Face of a CO2 incubator's cabinet, from which its hot chamber hangs; 1,500 a year. It covers x ±340, z 20 to 870 (x right from the centre line, z up from the bench).

- Chamber: 560 x 600 mm mouth, radius 70, centred at z 495, ringed by a 22 mm silicone seal; hung 16 mm behind this face, on insulating stand-offs over this face's self-clinching M4 studs at x 0, ±250, z 159, 831. Loaded, 55 kg hang 230 mm behind them, at 180 °C.
- Base and lid flanges: 4.2 mm screws, x ±160, z 36, 858.
- Side panels' flanges behind both edges, with nuts for:
  - outer hinges, M5, x 320, z 48, 68, 822, 842
  - glass hinges, M4, x 318, z 328, 366, 620, 658
  - latch keepers, M4, x -325, -313, z 58, 832
  - glass catch, M4, x -314, z 476, 510
- Door switch M12 at (-220, 100); 40 mm cable grommet at (282, 115).

Touchable surfaces: at most 70 °C.

Everything that this face carries bolts to one plane, so it can be a flat plate without a bend. I laser-cut it from 2 mm galvanised steel and powder-coat it, with the lands round its base, lid and side panel screws masked: these joints earth the cabinet's sheets, and 230 V heaters lie inside.

The opening is 604 x 644 mm with 92 mm corners. That keeps the steel 22 mm from the hot mouth all round and gives the seal its seat. It leaves 38 mm at each side for the hinge and catch screws, and 53 mm above.

The load pulls the upper studs back with 55 x 9.81 x 230 / 672 = 185 N, or 62 N each. Spanning 612 mm alone, the top rail would see 62 x 612 / 4 / 33 mm³ = 290 MPa at the middle stud from that stud only. That is too much for mild steel, so the rail is screwed to the lid at x ±160 and leans on its flange.

Holes of 4.5 and 5.5 mm let the M4 and M5 screws pass through and clamp the frame against the side panels.

The model, in OpenSCAD:

```openscad
// Front frame.

$fn = 192;

WIDTH = 680;
FLOOR = 20;
TOP = 870;
MIDDLE = (FLOOR + TOP) / 2;
FRAME_T = 2;
ROOM_W = 560;
ROOM_H = 600;
ROOM_R = 70;
ROOM_Z = 495;
FRAME_CLEAR = 22;
SWITCH_AT = [-220, 100];
LINK_AT = [282, 115];
LINK_D = 40;
GLASS_Y = -12;
GLASS_AXIS = [308, GLASS_Y];
GLASS_HINGE_Z = [ROOM_Z - 160, ROOM_Z + 132];
GLASS_SCREW_X = 10;
GLASS_SCREW_Z = [-7, 31];
CATCH_X = -314;
CATCH_SCREWS = [-19, 15];
HINGE_AXIS = [346, -8];
HINGE_Z = [38, 812];
HINGE_SCREW_X = -26;
HINGE_SCREW_Z = [10, 30];
KEEPER_X = -319;
KEEPER_RISE = 400;
KEEPER_SCREW = [6, 13];

STUDS = [for (x = [-250, 0, 250], dz = [-336, 336]) [x, ROOM_Z + dz]];
SILL_SCREWS = [for (x = [-160, 160]) [x, FLOOR + 16]];
LID_SCREWS = [for (x = [-160, 160]) [x, TOP - 12]];
HINGE_BOLTS = [for (z = HINGE_Z, dz = HINGE_SCREW_Z) [HINGE_AXIS[0] + HINGE_SCREW_X, z + dz]];
GLASS_BOLTS = [for (z = GLASS_HINGE_Z, dz = GLASS_SCREW_Z) [GLASS_AXIS[0] + GLASS_SCREW_X, z + dz]];
KEEPER_BOLTS = [for (i = [-1, 1], j = [-1, 1])
    [KEEPER_X + i * KEEPER_SCREW[0], MIDDLE + j * (KEEPER_RISE - KEEPER_SCREW[1])]];
CATCH_BOLTS = [for (dz = CATCH_SCREWS) [CATCH_X, ROOM_Z + dz]];

module drill(places, d) {
    for (at = places)
        translate(at) circle(d = d);
}

module outline(length, width, r, at = [0, 0]) {
    translate(at)
        offset(r = r)
            square([length - 2 * r, width - 2 * r], center = true);
}

module round_mouth(clear) {
    outline(ROOM_W + 2 * clear, ROOM_H + 2 * clear, ROOM_R + clear, [0, ROOM_Z]);
}

translate([0, FRAME_T, 0])
    rotate([90, 0, 0])
        linear_extrude(FRAME_T)
            difference() {
                outline(WIDTH, TOP - FLOOR, 2, [0, MIDDLE]);
                round_mouth(FRAME_CLEAR);
                drill(STUDS, 4);
                drill(concat(SILL_SCREWS, LID_SCREWS, GLASS_BOLTS, KEEPER_BOLTS, CATCH_BOLTS), 4.5);
                drill(HINGE_BOLTS, 5.5);
                drill([SWITCH_AT], 12.5);
                drill([LINK_AT], LINK_D);
            }
```
